- Landing foot under each motor of a 43 g toy quadcopter, four to an aircraft and 800,000 a year.
- It fits the floor of the motor's housing: 0.8 mm thick, with a 2.0 mm hole on the motor's axis. The floor's underside is to stand 3.0 mm above the ground.
- Inside the housing, the motor hangs 2.7 mm above the floor, and its leads cross that space, so little may stand up there.
- Load: about 0.1 N standing; falls of 1 m onto hard floors, often on one foot.
- It should not scratch furniture or slide on a smooth table.
- Fitted by hand from outside, without glue or tools, and not lost in use.

A soft foot cushions the fall, grips the table and can be pushed through a hole, so TPE does all three jobs. It is injection moulded.

The foot is a round-ended button, 4.6 mm across and 3.0 mm high, which sets the ground clearance. Its spherical end lands the same way at any tilt up to about 48°; beyond that the edge of the housing, 8.3 mm across above its 0.5 mm bevel, touches first, or from about 53° a propeller blade that points that way. The flat shoulder, 4.6 mm round a 2.0 mm stem, bears on the floor, so a hard landing does not drive the foot into the housing.

The stem fills the hole and is as long as the floor is thick. Above it a barb widens to 2.7 mm, 0.35 mm beyond the hole all round. It tapers to 1.6 mm at the tip, to start easily, and its flat underside resists being pulled back. It stands only 0.8 mm above the floor, leaving 1.9 mm for the leads.

The part in build123d (millimetres):

```python
"""Foot. A soft ball with a barbed stem"""

from build123d import *

NYLON_WALL = 0.8
POD_BOTTOM = 3
FOOT_D, FOOT_STEM = 4.6, 2

r, stem, neck = FOOT_D / 2, FOOT_STEM / 2, POD_BOTTOM + NYLON_WALL
with BuildPart() as foot:
    with BuildSketch(Plane.XZ):
        with BuildLine():
            RadiusArc((0, 0), (r, r), -r)
            Polyline((r, r), (r, POD_BOTTOM), (stem, POD_BOTTOM), (stem, neck), (stem + 0.35, neck), (stem + 0.35, neck + 0.2), (stem - 0.2, neck + 0.8), (0, neck + 0.8), (0, 0))
        make_face()
    revolve(axis=Axis.Z)

result = foot.part
```
